Cover for the air openings in the back of a museum plinth. Electronics inside give off 8 W, and air enters through a low opening and leaves through a high one. Children will try to poke their fingers in.

Each opening is 130 mm wide and 36 mm high, in a flat, painted wall. Taken from the opening's middle, the wall has pilot holes for 2.9 mm screws at (±77, ±22). The cover lies on the outside and may stand out by 3 mm at most, screw heads not counted. Keep it within 180 x 64 mm, centred on the opening: the power panel's lower edge is 33 mm above the low opening's middle. The gallery is dry and heated. Two pieces a year.

Fingers must stay out while air passes freely, so the cover has narrow upright slots: 15 of them, 4 mm wide and 32 mm high, at 8 mm pitch. They span 116 x 32 mm, inside the opening, so the wall blocks none. Together they leave 15 x 124.6 = 1,870 mm2 open, 40 % of the opening.

Sheet aluminium of 1.5 mm is stiff enough with 4 mm bars only 32 mm long, and it needs no paint in a dry room. A laser cuts slots, holes and outline from one file, and tumbling takes off the burrs that visitors could feel.

The plate measures 170 x 60 mm with 4 mm corners and overlaps the opening on all sides. Four 3.4 mm holes give the screws a little play over their pilots.

The model, in CadQuery:

```python
"""Vent grille."""

import cadquery as cq

GRILLE, GRILLE_T, GRILLE_SCREWS = (170, 60), 1.5, (154, 44)
GRILLE_SLOT, GRILLE_PITCH, GRILLE_SLOTS = (32, 4), 8, 15
CLEAR = {3: 3.4, 3.9: 4.5, 4: 4.5, 6: 6.6, 8: 9, 10: 10.2}


def corners(x, y=None):
    """Four points, x by y apart."""
    return [(a * x / 2, b * (y or x) / 2) for a in (-1, 1) for b in (-1, 1)]


slots = (
    cq.Workplane("XY")
    .rarray(GRILLE_PITCH, 1, GRILLE_SLOTS, 1)
    .slot2D(*GRILLE_SLOT, angle=90)
    .extrude(GRILLE_T)
)
screws = (
    cq.Workplane("XY")
    .pushPoints(corners(*GRILLE_SCREWS))
    .circle(CLEAR[3] / 2)
    .extrude(GRILLE_T)
)

grille = (
    cq.Workplane("XY")
    .box(*GRILLE, GRILLE_T, centered=(True, True, False))
    .edges("|Z")
    .fillet(4)
    .cut(slots)
    .cut(screws)
)

result = grille
```
